- Part of the filling under a turret lid. When the lid shuts, the filling closes a notch in the insulated roof, which makes room for the steepest jet of a water cannon below.
- Datum: the lid's hinge axis; y forward, z up.
- Three equal layers are stacked below the lid's inner pan, whose underside is at z 22 with the lid level.
- Notch: 340 mm wide, rear edge at y 125, open to the front. The roof ends at y 265.
- Roof skin at z −18, with 40 mm of insulation below it, down to z −60.
- The lid turns from 4° nose down (shut) to 49° nose up. The filling must not rub on the notch.
- Load: its own weight only.
- 1000 °C above, a cooled space below.
- 180 pieces a year.

The stack has to overlap the roof's insulation when shut and still swing out freely. Ceramic-fibre felt is light, stands the heat and forgives a touch.

Each layer is 20 mm thick, so three reach 60 mm down from the pan. With the lid shut at 4° nose down, the lower face lies 47 to 56 mm below the hinge, past the first 20 mm of roof insulation and into the second.

In plan a layer is 334 × 123 mm. That leaves 3 mm on each side of the notch. The rear edge is at y 130, not 125, because the lower rear corner swings back as the lid closes; it ends 2 mm clear. The front edge at y 253 stays behind the roof's end throughout the swing.

Three identical rectangles are cut from flat felt and cemented together.

The model, in FreeCAD:

```python
"""Lid plug, one layer. Three of these reach down into the roof's insulation.
y is measured from the hinge axis, z from the layer's own lower face."""

import FreeCAD as App
import Part
from FreeCAD import Vector

BOARD_T = 20
NOTCH_X = 170
PLUG_PLAY = 3
PLUG_S = (130, 253)

result = Part.makeBox(
    2 * (NOTCH_X - PLUG_PLAY),
    PLUG_S[1] - PLUG_S[0],
    BOARD_T,
    Vector(PLUG_PLAY - NOTCH_X, PLUG_S[0], 0),
)
Part.show(result)
```
